- Keeps rain out where a mower's stop button works a switch inside the sealed console.
- Sizes in mm, heights from the foot of the collar round the opening.
- Collar: 16 outside, about 12.6 inside at its top, 2.5 high.
- Pushrod: 3.4 diameter, passes through the collar's middle; it steps out to 4.8 at height 7.
- A press moves the rod 3.7 down and about 3 sideways, because the button swings on a hinge.
- The button must always come back up, also in frost, so the seal may add hardly any force or friction.
- Sunlight is kept off by the button; water is not.
- 15,000 a year.

A sliding seal would have to follow 3 mm of sideways movement and could stick, so nothing slides here. A boot grips both parts and folds between them. Silicone stays soft in frost.

The skirt's bore is 15.6 mm on the 16 mm collar, and the neck's is 3.1 mm on the 3.4 mm rod. Both hold by stretch alone, with walls of about 1.2 mm. The neck is 2 mm long and sits under the rod's step, which pushes it down with the rod.

Between them is a wall only 0.5 mm thick, so it bends with little force. A plain cone is too short for the sideways movement: it measures 4.9 mm along its slope, and full press sets its ends 7.0 mm apart on the side that the rod leaves. There it must stretch by over 40% and pulls on the button, which misses the need for hardly any force. So the wall rises straight from the skirt's top, at height 3.0, to height 6.75 and then runs level to the neck: 3.75 + 4.0 = 7.75 mm along its middle, for ends that are then 7.1 mm apart. On the other side the spare wall folds up and just touches the underside of the pressed button, which can only help the button up. At full press the neck dips 1.2 mm into the collar and has moved sideways; about 0.5 mm is left beside it, just the thickness of the folded wall, so its drag on the button is to be tested. The boot is pressed in a mould that parts at its foot, and has no undercut.

The part in OpenSCAD (millimetres):

```openscad
/*
Stop seal. A thin boot, stretched over the console's collar and round the pushrod. It folds as the rod moves, and nothing slides in it.
Its wall rises straight and then runs level to the neck, so that it is long enough for the rod's sideways movement.
The collar's foot lies at z = 28.
*/

$fn = 96;

THIN = 2.4;  // small mouldings
PUSHROD_D = 3.4;
STOP_DOME = [18.5, 6.6, 25.6];  // room over the lever: length, half width, height
STOP_COLLAR = [16, 12.8, 30.5];  // outside, bore, top
BOOT_TOP = 35;

STOP_DOME_TOP = STOP_DOME[2] + THIN;

top = STOP_COLLAR[2];
r = STOP_COLLAR[0] / 2;
hub = PUSHROD_D / 2 - 0.15;

module boot() {
    rotate_extrude()
        polygon([
            [r - 0.2, STOP_DOME_TOP],
            [r + 1, STOP_DOME_TOP],
            [r + 0.9, top + 0.5],
            [r - 0.95, top + 0.5],
            [r - 1, BOOT_TOP],
            [hub, BOOT_TOP],
            [hub, BOOT_TOP - 2],
            [hub + 1.1, BOOT_TOP - 2],
            [hub + 1.2, BOOT_TOP - 0.5],
            [r - 1.5, BOOT_TOP - 0.5],
            [r - 1.45, top],
            [r - 0.2, top]
        ]);
}

boot();
```
